The spirit tank of a toy steam engine's burner is filled through a round neck that this part closes, pressed in with a thumb and taken out again with no tool but a coin. The neck narrows downward at 4 degrees a side, from 32.31 mm at its mouth to 31.26 mm at a ledge 7.5 mm lower, where the spirit may stand. Round the mouth the tank's top slopes down by 4.2 mm to a diameter of 45 mm, and a 1 mm vent in that slope, 18.8 mm from the centre, must be sheltered but not blocked. Both pieces may differ from their nominal size by 0.2 mm in diameter; 1,000 are made a year, without press tools.

A taper lets two loosely toleranced pieces meet. I spin the lid from 0.5 mm C260 sheet as a shallow cup with the neck's own 4 degree wall, 31.5 mm across at the bottom and 9.5 mm deep.

At nominal size its bottom rests 1.5 mm above the ledge. A difference of 0.2 mm in diameter moves it by 0.2 / (2 tan 4°) = 1.4 mm, so it still wedges before it touches the ledge. A lid 0.2 mm small in a neck 0.2 mm large would sink by 0.4 / (2 tan 4°) = 2.9 mm and lie loose on the ledge, 1.4 mm short of wedging. So not every lid closes every neck: I have each tried in a neck before the two are paired, and swapped if it lies loose or its rim stands more than 1.4 mm above or below its nominal height. The grip of the pairs that pass still needs a test.

The rim reaches out to 40.5 mm and roofs the vent with more than 5 mm of air at nominal size. Its edge curls down by 2 mm, which stiffens it and leaves about 4 mm above the slope for the coin at nominal size. In a pair that is 0.2 mm slack the lid sinks by 1.4 mm and still leaves 2.6 mm, enough for a coin 1.5 to 2 mm thick. A lid only 8 mm deep would leave 1.1 mm there, too little for the coin. The corners have generous radii for spinning.

The model, in FreeCAD:

```python
"""Tank lid. Its z runs up from the underside of its bottom, which rests 1.5 mm above the neck's ledge and LID_Z above the tank's bottom."""

from math import cos, radians, sin, tan
import FreeCAD as App
import Part
from FreeCAD import Vector

BRASS = 0.5
LID_D, LID_PLUG_D, LID_H, LID_CURL, LID_Z = 40.5, 31.5, 9.5, 2, 12.5  # deep enough for a coin under the curl in a slack pair
LID_TAPER = 4


def plug_radius(z):
    """The lid's taper, at that height above the tank's bottom."""
    return LID_PLUG_D / 2 + (z - LID_Z) * tan(radians(LID_TAPER))


def tangent_arc(before, start, end):
    """Arc from start to end that carries on the line from before to start."""
    along = (start - before).normalize()
    chord = end - start
    half = chord.Length / 2
    chord.normalize()
    middle = start + (along + chord) * (half / (1 + along.dot(chord)))
    return Part.Arc(start, middle, end).toShape()


def sheet_side(points):
    """Edges through the points: lines and tangent arcs in turn, a line first."""
    edges = []
    for i in range(len(points) - 1):
        if i % 2 == 0:
            edges.append(Part.LineSegment(points[i], points[i + 1]).toShape())
        else:
            edges.append(tangent_arc(points[i - 1], points[i], points[i + 1]))
    return edges


rim = LID_D / 2 - BRASS
bottom, top = plug_radius(LID_Z), plug_radius(LID_Z + LID_H)

# Bends: distance from a sharp corner to where its arc begins, along the flat and along the taper
bend = 3 * BRASS
taper = radians(LID_TAPER)
setback = bend * tan(radians(90 - LID_TAPER) / 2)
dx, dz = setback * sin(taper), setback * cos(taper)

# Sheet thickness, square to the tapered wall
tx, tz = -BRASS * cos(taper), BRASS * sin(taper)

# underside, from the centre out to the curled rim
underside = [
    Vector(0, 0, 0),
    Vector(bottom - setback, 0, 0),
    Vector(bottom + dx, 0, dz),
    Vector(top - dx, 0, LID_H - dz),
    Vector(top + setback, 0, LID_H),
    Vector(rim - bend, 0, LID_H),
    Vector(rim, 0, LID_H - bend),
    Vector(rim, 0, LID_H - LID_CURL),
]
# upper side, back to the centre
upper_side = [
    Vector(rim + BRASS, 0, LID_H - LID_CURL),
    Vector(rim + BRASS, 0, LID_H - bend),
    Vector(rim - bend, 0, LID_H + BRASS),
    Vector(top + setback, 0, LID_H + BRASS),
    Vector(top - dx + tx, 0, LID_H - dz + tz),
    Vector(bottom + dx + tx, 0, dz + tz),
    Vector(bottom - setback, 0, BRASS),
    Vector(0, 0, BRASS),
]

edges = sheet_side(underside)
edges.append(Part.LineSegment(underside[-1], upper_side[0]).toShape())
edges += sheet_side(upper_side)
edges.append(Part.LineSegment(upper_side[-1], underside[0]).toShape())

profile = Part.Face(Part.Wire(edges))
result = profile.revolve(Vector(0, 0, 0), Vector(0, 0, 1), 360)
Part.show(result)
```
